Two powered wheels pinch rice seed and shoot it downward. Each wheel's motor sits on a swinging arm, so that the gap can open for a large pellet. Design the arm: 1,000 a year, the same for both sides.

Datum: the wheel's axis, in the motor's mounting face. The motor takes two M3 screws, 8 mm above and below the axis. The arm swings on a bush with a 6 mm neck, 22 mm below. The other wheel's axis is 36.8 mm away.

A fixed plate stands from 2.5 to 4.5 mm behind the mounting face. It has an opening 15 to 20 mm above the axis, from 4.6 mm inward to 6.8 mm outward. A second one, from 12 mm below the axis to 12 mm above and from 4.5 mm inward to 6.5 mm outward, gives room to the heads of the motor's screws. Behind the plate, at 4.5 to 6.5 mm, a gauge's edge must stop the arm 3 mm inward of the axis. A spring of about 2 N hooks on 12 mm behind the face, 18 mm up. Each wheel must yield 2 mm. It turns at 8,000 r/min, in dust.

The motor is in front of the plate, while gauge and spring are behind it, so the arm has to reach through. I bend its head back into a tab 6 mm wide, and that one tab does three jobs: its inner edge rests on the gauge, a 2 mm hole in it takes the spring's hook, and its outer edge meets the end of the opening.

The last sets the travel. The tab can move 6.8 - 3 = 3.8 mm. Its far face is 41 mm above the pivot and the wheel 22 mm, so the wheel yields 3.8 x 22 / 41 = 2.0 mm, as asked.

Sheet of 2 mm leaves 0.5 mm to the plate behind. The arm is 22 mm wide at the motor and symmetrical, so one part serves both sides. The tab is 15.5 mm long, 3.5 mm past the spring.

Forces are a few newtons, so 5052 is ample, and light for a part that must follow the seed. It is cut by laser and bent once; the bush's hole is reamed.

CAD program (CadQuery, mm):

```python
"""Lever. Its origin is the wheel's axis; it swings on a bush at its foot, and the tab at its head takes the spring."""

import cadquery as cq

M3_CLEAR = 3.4
PLATE_W = 26.5
OUTRUNNER_HOLES = 16
BUSH_NECK = 6
BUSH_HEAD = (7.2, 0.4)
BUSH_PLAY = 0.1
LEVER_T = 2
LEVER_UP = 19
LEVER_DOWN = 22
TAB_W = 6
TAB_L = 15.5
SPRING_W = 36
LEVER_W = PLATE_W - BUSH_PLAY - BUSH_HEAD[1] - LEVER_T


def symmetric(half):
    """A whole outline from its +x half."""
    return [*half, *[(-x, y) for x, y in reversed(half)]]


knee = LEVER_UP - 2 * LEVER_T

plate = (
    cq.Workplane("XY")
    .polyline(symmetric([(6.5, -LEVER_DOWN), (11, -6), (11, 6), (TAB_W / 2 + 1, knee - 1)]))
    .close()
    .extrude(LEVER_T)
)
foot = cq.Workplane("XY").center(0, -LEVER_DOWN).circle(6.5).extrude(LEVER_T)

# The section of a bent sheet: the inside radius is one thickness.
tab = (
    cq.Workplane("YZ")
    .moveTo(knee - 2, 0)
    .lineTo(knee, 0)
    .tangentArcPoint((2 * LEVER_T, 2 * LEVER_T), relative=True)
    .lineTo(LEVER_UP, TAB_L)
    .lineTo(LEVER_UP - LEVER_T, TAB_L)
    .lineTo(LEVER_UP - LEVER_T, 2 * LEVER_T)
    .tangentArcPoint((-LEVER_T, -LEVER_T), relative=True)
    .lineTo(knee - 2, LEVER_T)
    .close()
    .extrude(TAB_W / 2, both=True)
)

axle_hole = cq.Workplane("XY").circle(3.25).extrude(LEVER_T)
outrunner_holes = (
    cq.Workplane("XY")
    .pushPoints([(0, -OUTRUNNER_HOLES / 2), (0, OUTRUNNER_HOLES / 2)])
    .circle(M3_CLEAR / 2)
    .extrude(LEVER_T)
)
bush_hole = cq.Workplane("XY").center(0, -LEVER_DOWN).circle(BUSH_NECK / 2).extrude(LEVER_T)
spring_hole = (
    cq.Workplane("XZ", origin=(0, LEVER_UP, SPRING_W - LEVER_W))
    .circle(1)
    .extrude(LEVER_T)
)

lever = (
    plate.union(foot)
    .union(tab)
    .cut(axle_hole)
    .cut(outrunner_holes)
    .cut(bush_hole)
    .cut(spring_hole)
)

result = lever
```
